The left wing of our drone plugs onto the fuselage. This rib closes its inner end and carries the parts that meet there.

Datum: the root plane, the leading edge and the chord line; y aft, z up. The section is 291 mm long, 13% thick with 3% camber, inside 0.62 mm plastic skins. A rear channel begins 11 mm ahead of the hinge line, which is at y 244 in the root plane and runs forward by 4° on its way outboard.

A 22 mm carbon spar lies at y 95, z 6, and a 12 mm sleeve at y 192, z 6. The skins grow with heat, so the rib must move about 1 mm along both. An M4 lock stud points inboard from y 55, z -2. An electrical plug, 24 x 16 x 13 mm, sits at y 143, z 6, with its face flush with the root plane and its wires leaving outboard.

The stud holds 50 N; joiners in the tubes take the wing's bending. 80 a year.

A curved rim, two guides, a threaded seat and a plug pocket in one light piece suit sintered PA12. Machined from solid it would be mostly chips.

It is a shallow tray, open outboard: a 2 mm face at the root, and a 1.2 mm rim that gives the skins a bonding land. The plug sets the depth of 14.5 mm. Its pocket ends 13 mm in, and the last 1.5 mm is a ledge that takes the push of mating, with a narrower way through it for the wires.

The spar runs in a 22.2 mm bore, milled to size, because a sintered one could bind as the wing grows. The sleeve has a 12.1 mm bore, milled for the same reason. Both guides have walls of about 1.9 mm and a chamfered mouth.

Plastic threads could creep or strip under a stud, so a 5 mm hole, 10 mm deep, takes a brass M4 insert in a 14 mm boss. The rear is cut off along the channel, 0.35 mm clear of it. A sintered edge can stray by 0.3 mm, so with a gap of only 0.05 mm it could foul the channel by 0.25 mm.

The part in build123d (millimetres):

```python
"""Left root rib. x runs outboard from the aircraft's centreline, y aft, z up from the chord line; the root plane is at x 132 and the leading edge at y 533."""

import math
from functools import cache
from build123d import *

BOND = 0.18  # bond line under a formed skin, and in a seat that stays as it is sintered
FIT = 0.1  # bond line or play between cut pieces, and in a sintered seat that is milled to size
LEAD_IN = 0.5  # chamfer at the mouth of a bore
JOINT_GAP = 0.5  # between the faces of a field joint and behind its plug, so that these never stop it before its lock is home
ROOT_X, KINK_X, TIP_X = 132, 472, 1198
WING_LE, WING_LE_SWEEP = 533, 2.9
WING_TE, WING_TE_SWEEP = 833, -4  # at the centreline
FLAP_CHORD, TE_T = 47, 1.0  # of all control surfaces
WING_FOIL = (0.13, 0.03, 10.5, -2.8)  # thickness, camber, upper and lower surface at the hinge line
SKIN = 0.62
AILERON_X = (764, 1172)
AILERON_MITRE = 7
AILERON_RANGE = (-28, 22)
ROOT_RIB_W = 14.5
SPAR_Y, REAR_JOINER_Y, SPAR_Z = 628, 725, 6
JOINER_D = 20
REAR_JOINER_D = 10
TUBE_WALL = 1
SPAR_D, REAR_SLEEVE_D = JOINER_D + 2 * TUBE_WALL, REAR_JOINER_D + 2 * TUBE_WALL
REAR_SPAR_W = 11
REAR_SPAR_GAP = 0.35  # ahead of the rear channel, as the rib's sintered edge can stray by 0.3
WING_LOCK_Y = 588
WING_LOCK_Z = -2
WING_PLUG_Y = 676
HINGE_GAP = 1.0
HINGE_DEPTH = 1.5
ARM = 20
LINK = 48
WING_SERVO = (880, 2.9)
COVER = (60, 55, 1.5)
COVER_SEAT = -6.2
STUD_COLLAR = (8, 2.7)
STUD_SEAT = STUD_COLLAR[1]  # from the lock's face to the face that carries the stud: the collar on the housing is the joint's only stop
POWER_PLUG = (24, 16, 13)
COLLAR = 1  # rubber round the socket that the plug meets, in which it floats by half as much each way


def tan(degrees):
    return math.tan(math.radians(degrees))


def cos(degrees):
    return math.cos(math.radians(degrees))


def facing(origin, way, x_dir=None):
    """A place whose z points that way."""
    return Plane(origin=origin, x_dir=x_dir, z_dir=way).location


def block(xs, ys, zs, at=Location(), mode=Mode.ADD):
    """Adds or cuts a block between these limits."""
    add(at * Solid.make_box(xs[1] - xs[0], ys[1] - ys[0], zs[1] - zs[0], Plane((xs[0], ys[0], zs[0]))), mode=mode)


def boss(d, zs, at=Location(), mode=Mode.ADD):
    """Adds or cuts a round along the z of a place."""
    add(at * Solid.make_cylinder(d / 2, zs[1] - zs[0], Plane((0, 0, zs[0]))), mode=mode)


def bore(d, zs, at=Location(), lead=0):
    """Cuts a hole, with a lead-in at its first end if asked."""
    boss(d, zs, at, Mode.SUBTRACT)
    if lead:
        add(at * Solid.make_cone(d / 2 + lead, d / 2 - lead, 2 * lead, Plane((0, 0, zs[0]))), mode=Mode.SUBTRACT)


def about(size, middle=0):
    return middle - size / 2, middle + size / 2


def blend(rows, at):
    """The row at a place between the given rows, on curves that never overshoot them."""
    rates = [[(v - u) / (b[0] - a[0]) for u, v in zip(a, b)] for a, b in zip(rows, rows[1:])]
    slopes = [rates[0], *([2 * p * q / (p + q) if p * q > 0 else 0 for p, q in zip(a, b)] for a, b in zip(rates, rates[1:])), rates[-1]]
    k = min(max(sum(row[0] <= at for row in rows) - 1, 0), len(rows) - 2)
    h = rows[k + 1][0] - rows[k][0]
    t = (at - rows[k][0]) / h
    return [(1 + 2 * t) * (1 - t) ** 2 * a + t * (1 - t) ** 2 * h * p + t * t * (3 - 2 * t) * b + t * t * (t - 1) * h * q
            for a, b, p, q in zip(rows[k], rows[k + 1], slopes[k], slopes[k + 1])][1:]


def foil_points(nose, hinge, foil, side, inset=0):
    """Stations and heights of one surface of a four-digit aerofoil, from its nose to the hinge line."""
    thick, camber, *at_hinge = foil
    chord = hinge - nose + FLAP_CHORD
    last = 1 - FLAP_CHORD / chord

    def plain(u):
        half = 5 * thick * (0.2969 * math.sqrt(u) - 0.126 * u - 0.3516 * u**2 + 0.2843 * u**3 - 0.1015 * u**4)
        mean = camber * (1 - ((u - 0.4) / (0.4 if u < 0.4 else 0.6)) ** 2)
        return chord * (mean + side * half)

    def height(u):
        return plain(u) + (at_hinge[side < 0] - plain(last)) * (u / last) ** 2

    points = [(nose + inset, 0)]
    for k in range(1, 15):
        u = last * (k / 14) ** 2
        lean = math.atan((height(u + 1e-6) - height(u)) / (1e-6 * chord))
        points.append((nose + u * chord + side * inset * math.sin(lean) * (k < 14), height(u) - side * inset * math.cos(lean)))
    return points


def foil_edge(points):
    """A surface of an aerofoil through its points, square to the chord at the nose."""
    chord = (points[-1] - points[0]).normalized()
    first = points[1] - points[0]
    ways = [first - chord * first.dot(chord), (points[-1] - points[-2]) * 1.5 - (points[-2] - points[-3]) * 0.5]
    return Edge.make_spline(points, ways, parameters=list(range(len(points))), scale=False)


def foil_wire(upper, lower, tail=()):
    """An aerofoil, cut off at the hinge line or run out to the two points of its trailing edge."""
    corners = [upper[-1], *tail, lower[-1]]
    return Wire([foil_edge(upper), *(Edge.make_line(a, b) for a, b in zip(corners, corners[1:])), foil_edge(lower)])


def wing_le(x):
    return WING_LE + max(x - KINK_X, 0) * tan(WING_LE_SWEEP)


def wing_te(x):
    return WING_TE + x * tan(WING_TE_SWEEP)


def wing_points(x, side, inset=0):
    """One surface of the wing at x: straight rulings from the root to the kink, and from there to the tip."""
    ends = (ROOT_X, KINK_X) if x <= KINK_X else (KINK_X, TIP_X)
    a, b = ([Vector(e, *p) for p in foil_points(wing_le(e), wing_te(e) - FLAP_CHORD, WING_FOIL, side, inset)] for e in ends)
    return [p + (q - p) * ((x - ends[0]) / (ends[1] - ends[0])) for p, q in zip(a, b)]


def wing_section(x, inset=0):
    return foil_wire(wing_points(x, 1, inset), wing_points(x, -1, inset))


def wing_core(xs, inset=SKIN + BOND):
    """The room between the skins; a stretch that crosses the kink names it as well."""
    return Solid.make_loft([wing_section(x, inset) for x in xs], ruled=True)


def height_at(points, y):
    return blend([(p.Y, p.Z) for p in points], y)[0]


class Surface:
    """A control surface. Its frame lies on the chord plane, x along the hinge line from its inner end, y aft."""

    def __init__(self, start, end_x, sweep, mitres, foil, travel, servo, lower_surface):
        self.frame = Pos(*start) * Rot(0, 0, sweep)
        self.length, self.chord = (end_x - start[0]) / cos(sweep), FLAP_CHORD * cos(sweep)
        self.mitres = [sweep - mitre for mitre in mitres]  # of its two ends
        self.top, self.bottom, self.travel = *foil[2:], travel
        self.slope = -math.degrees(math.atan((self.top - TE_T / 2) / self.chord))
        self.horn_x = (servo[0] - start[0]) / cos(sweep)
        self.axis = Pos(self.horn_x, HINGE_GAP / 2, self.top - HINGE_DEPTH)
        self.cloth = Pos(self.length / 2, HINGE_GAP / 2, self.top - HINGE_DEPTH) * Rot(self.slope + 2, 0, 0)
        z = lower_surface((self.frame * self.axis * Pos(0, -LINK, 0)).position) - COVER_SEAT + COVER[2]
        self.link_angle = math.degrees(math.asin((self.axis.position.Z - z) / LINK))
        self.shaft = self.axis * Rot(self.link_angle, 0, 0) * Pos(0, -LINK, 0) * Rot(-self.link_angle, 0, 0)
        self.bay = self.frame * self.shaft * Rot(servo[1], 0, 0)
        self.link = self.frame * self.shaft * Pos(0, 0, -ARM) * Rot(self.link_angle, 0, 0)

    def wedge(self, y):
        """Upper and lower surface at y behind the hinge line."""
        return [z + (side * TE_T / 2 - z) * y / self.chord for z, side in ((self.top, 1), (self.bottom, -1))]


def wing_surface(xs, mitres, travel, servo):
    return Surface((xs[0], wing_te(xs[0]) - FLAP_CHORD), xs[1], WING_TE_SWEEP, mitres, WING_FOIL, travel, servo, lambda p: height_at(wing_points(p.X, -1), p.Y))


AILERON = wing_surface(AILERON_X, (AILERON_MITRE, 0), AILERON_RANGE, WING_SERVO)


def spanwise(y, z, x=0):
    """A place whose z points out along the span and whose x points aft."""
    return facing((x, y, z), (1, 0, 0), (0, 1, 0))


WING_LOCK = facing((ROOT_X - STUD_SEAT, WING_LOCK_Y, WING_LOCK_Z), (-1, 0, 0), (0, 1, 0))
WING_PLUG = facing((ROOT_X - JOINT_GAP, WING_PLUG_Y, SPAR_Z), (-1, 0, 0), (0, 1, 0))


def plug_holder(size, wall):
    """Width and height of a plug or socket with that much round it."""
    return about(size[0] + 2 * wall), about(size[1] + 2 * wall)


def plug_pocket(at, size, way):
    """Cuts the seat of a socket in its collar (way 1) or of a plug (way -1), and the way for its wires behind it."""
    w, h, depth = size
    block(*plug_holder(size, BOND + COLLAR * (way > 0)), sorted((-way * 4, way * (depth + JOINT_GAP * (way < 0)))), at, Mode.SUBTRACT)
    block(about(w - 2), about(h - 1.6), sorted((0, way * (depth + 8))), at, Mode.SUBTRACT)


def stud_seat(lock):
    """The face that carries the stud of a lock; its z points at the lock."""
    return lock * Pos(0, 0, -STUD_SEAT)


def clear_rear_spar():
    block((-ROOT_X - TIP_X, TIP_X), (-REAR_SPAR_W - REAR_SPAR_GAP, 10), (-30, 30), AILERON.frame, Mode.SUBTRACT)


@cache
def make_left_root_rib():
    with BuildPart() as room:
        add(wing_core((ROOT_X + 2, ROOT_X + ROOT_RIB_W + 1), SKIN + BOND + 1.2))
        block((-TIP_X, 0), (-REAR_SPAR_W - 2, 10), (-30, 30), AILERON.frame, Mode.SUBTRACT)
        for y, z, d in ((SPAR_Y, SPAR_Z, SPAR_D + 4), (REAR_JOINER_Y, SPAR_Z, REAR_SLEEVE_D + 4), (WING_LOCK_Y, WING_LOCK_Z, 14)):
            boss(d, (0, KINK_X), spanwise(y, z), Mode.SUBTRACT)
        block(*plug_holder(POWER_PLUG, 2), (-20, 0), WING_PLUG, Mode.SUBTRACT)
    with BuildPart() as part:
        add(wing_core((ROOT_X, ROOT_X + ROOT_RIB_W)))
        add(room.part, mode=Mode.SUBTRACT)
        clear_rear_spar()
        for y, d in ((SPAR_Y, SPAR_D + 2 * FIT), (REAR_JOINER_Y, REAR_SLEEVE_D + FIT)):
            bore(d, (ROOT_X, KINK_X), spanwise(y, SPAR_Z), lead=LEAD_IN)
        bore(5, (-10, 0), stud_seat(WING_LOCK))  # M4 insert
        plug_pocket(WING_PLUG, POWER_PLUG, -1)
    return part.part


result = make_left_root_rib()
```
